Under each motor pod of a spraying drone hangs a tube with a nozzle at its foot, and this fitting joins tube to pod. Depths count from the pod's flat underside. The pod has two M3 threads there, 14.2 mm either side of the tube's axis. Air inlets begin 26 mm from that axis and must stay open. The tube is 14 mm across outside and 10 mm inside; its top end is 4 mm down, and a hose enters its side from 43 mm down. The nozzle's tip, 220 mm down, may snag a crop stem with 30 N from any side. Pesticide drips over everything. 400 are needed each year.

The snag sets the size: 30 N × 220 mm is 6.6 N m at the pod. A flange 36 mm across lets the screws resist that with at most about 200 N on either, and it stays 8 mm short of the air inlets. It is 4.5 mm thick.

Everything else is round, so the socket is turned from 6061, drilled for its two screws and anodised.

The tube is bonded into a 14.1 mm bore over 37 mm, which takes the bending as a couple along its length and not as peel at the rim. The bore narrows to 10 mm for the last 4 mm below the pod, as a stop for the tube. The socket ends 41 mm down, 2 mm above the hose's opening.

The barrel is 19 mm across, with three shallow grooves. At the uppermost one 17.8 mm remains, and the snag gives about 19 MPa there without counting the tube inside. The bore's mouth is chamfered to lead the tube in.

The part in FreeCAD (millimetres):

```python
"""Rod socket. The tube's axis is z; the pod's underside lies at z = -32, and depths count from there toward -z."""

import FreeCAD as App
import Part
from FreeCAD import Vector

CLEAR = {3: 3.4, 4: 4.5, 5: 5.5, 6: 6.4}
LEAD_IN = 0.5
POD_BOTTOM_Z = -32
GLUE_GAP = 0.05
ROD_D, ROD_WALL, ROD_Z = 14, 2, (-185, -36)
ROD_SOCKET_D, ROD_SOCKET_L, ROD_FLANGE, ROD_SCREW_PCD = 19, 41, (36, 4.5), 28.4
ROD_GROOVES, ROD_GROOVE_STEP, ROD_GROOVE = 3, 5.5, (1.5, 0.6)
ROD_SPOTS = [(0, -ROD_SCREW_PCD / 2), (0, ROD_SCREW_PCD / 2)]
ROD_SOCKET_Z = POD_BOTTOM_Z - ROD_SOCKET_L
ROD_GROOVE_Z = [POD_BOTTOM_Z - ROD_FLANGE[1] - (k + 1) * ROD_GROOVE_STEP for k in range(ROD_GROOVES)]
ROD_SOCKET_OUTSIDE = [
    (ROD_SOCKET_D / 2 - 1, ROD_SOCKET_Z),
    (ROD_SOCKET_D / 2, ROD_SOCKET_Z + 1),
    (ROD_SOCKET_D / 2, POD_BOTTOM_Z - ROD_FLANGE[1]),
    (ROD_FLANGE[0] / 2, POD_BOTTOM_Z - ROD_FLANGE[1]),
    (ROD_FLANGE[0] / 2, POD_BOTTOM_Z),
]
ROD_SOCKET_INSIDE = [
    (ROD_D / 2 + GLUE_GAP + LEAD_IN, ROD_SOCKET_Z),
    (ROD_D / 2 + GLUE_GAP, ROD_SOCKET_Z + LEAD_IN),
    (ROD_D / 2 + GLUE_GAP, ROD_Z[1]),
    (ROD_D / 2 - ROD_WALL, ROD_Z[1]),
    (ROD_D / 2 - ROD_WALL, POD_BOTTOM_Z),
]
DOWNWARD = Vector(0, 0, -1)


def half_section(points):
    """The face that a turned piece is revolved from."""
    corners = [Vector(r, 0, z) for r, z in points]
    return Part.Face(Part.makePolygon(corners + corners[:1]))


def ring(outside, inside, height, z):
    base = Vector(0, 0, z)
    return Part.makeCylinder(outside / 2, height, base).cut(Part.makeCylinder(inside / 2, height, base))


socket = half_section(ROD_SOCKET_OUTSIDE + ROD_SOCKET_INSIDE[::-1]).revolve(Vector(0, 0, 0), Vector(0, 0, 1), 360)
for z in ROD_GROOVE_Z:
    socket = socket.cut(ring(ROD_FLANGE[0], ROD_SOCKET_D - 2 * ROD_GROOVE[1], ROD_GROOVE[0], z))
for x, y in ROD_SPOTS:
    socket = socket.cut(Part.makeCylinder(CLEAR[3] / 2, ROD_FLANGE[1], Vector(x, y, POD_BOTTOM_Z), DOWNWARD))

result = socket.removeSplitter()
Part.show(result)
```
